Design the shaft of a small outrunner motor that turns at up to 15,500 rpm. Heights count from the motor's mounting face, upward.

- Two ball bearings of 3 mm bore sit at 0 to 3 and 9.5 to 12.5 mm; their inner rings are 4.3 mm across.
- The aluminium bell has a 4 mm H7 bore from 12.9 to 15.5 mm.
- A propeller hub with a 3 mm bore slides on by hand, from 21.6 to 26.8 mm.
- A coil spring, 5 mm outside and 4.1 mm inside, stands round the shaft at 16 mm.
- Below the lower bearing go a 0.3 mm washer and a DIN 6799 2.3 clip, 0.6 mm thick. There is 5 mm of depth there.

Thrust pulls the bell upward with 8 N. Torque doesn't pass through the shaft. End play should be 0.1 mm, without shimming. The bell may reach 70 °C. 2,000 a year.

Thrust tries to lift the bell off, so the shaft gets a 5 mm head, 0.5 mm thick, above the bell's bore. The shaft is pressed in from above until the head seats, and thrust then pulls the bell against it. The spring stands on the head's other side.

The seat is 4.025 mm, 0.025 mm tight as drawn. Warming by 50 K loosens steel in aluminium by only about 0.003 mm at this size.

Below the seat a shoulder 3.8 mm across stands on the upper bearing's inner ring and stays clear of the outer one. On the shaft one length sets the end play, from this shoulder to the clip groove, and it is held closely instead of shimming.

The journal is 2.99 mm, a slip fit in the bearings. The pilot is 2.97 mm, so the hub slides on by hand, and it ends at 27 mm with a 0.4 mm chamfer.

I turn it from 420 stainless bar of the head's size and harden it. Journal, shoulder and seat are ground in one plunge, which keeps them true to each other.

The part in OpenSCAD (millimetres):

```openscad
// Motor shaft. From below: clip groove, journal, the shoulder that stands on the upper bearing, the bell's seat, head, and the propeller's pilot.

$fn = 96;

Z_BOSS = 12.9;
Z_RECESS = 15.5;
STATOR_H = 8;
Z_STATOR = 4.5;
Z_TUBE = Z_STATOR + STATOR_H;
SHAFT_D = 3;
SHAFT_ENDS = [-2, 27];
// slip fits in the bearings and in the propeller's hub
JOURNAL_D = SHAFT_D - 0.01;
PILOT_D = SHAFT_D - 0.03;
// pressed in until its head seats; thrust pulls the bell against the head
BELL_BORE = 4;
SHAFT_PRESS = 0.025;
SHAFT_HEAD_D = 5;
Z_SHAFT_HEAD = 16;
// groove for DIN 6799 2.3
SHIM_T = 0.3;
CLIP_T = 0.6;
GROOVE_D = 2.3;
GROOVE_W = 0.65;
END_PLAY = 0.1;  // from the shaft's own shoulder to its groove; thrust and the magnets' pull both hold the rotor up against the clip
Z_GROOVE = -SHIM_T - CLIP_T - END_PLAY;

// A solid of revolution about z from corners [diameter, z].
module turned(profile) {
    rotate_extrude()
        polygon([for (p = profile) [p[0] / 2, p[1]]]);
}

low = SHAFT_ENDS[0];
high = SHAFT_ENDS[1];
seat = BELL_BORE + SHAFT_PRESS;

turned([
    [0, low],
    [JOURNAL_D - 0.6, low],
    [JOURNAL_D, low + 0.3],
    [JOURNAL_D, Z_GROOVE],
    [GROOVE_D, Z_GROOVE],
    [GROOVE_D, Z_GROOVE + GROOVE_W],
    [JOURNAL_D, Z_GROOVE + GROOVE_W],
    [JOURNAL_D, Z_TUBE],
    [seat - 0.2, Z_TUBE],
    [seat, Z_BOSS],
    [seat, Z_RECESS],
    [SHAFT_HEAD_D, Z_RECESS],
    [SHAFT_HEAD_D, Z_SHAFT_HEAD],
    [PILOT_D, Z_SHAFT_HEAD],
    [PILOT_D, high - 0.4],
    [PILOT_D - 0.8, high],
    [0, high]
]);
```
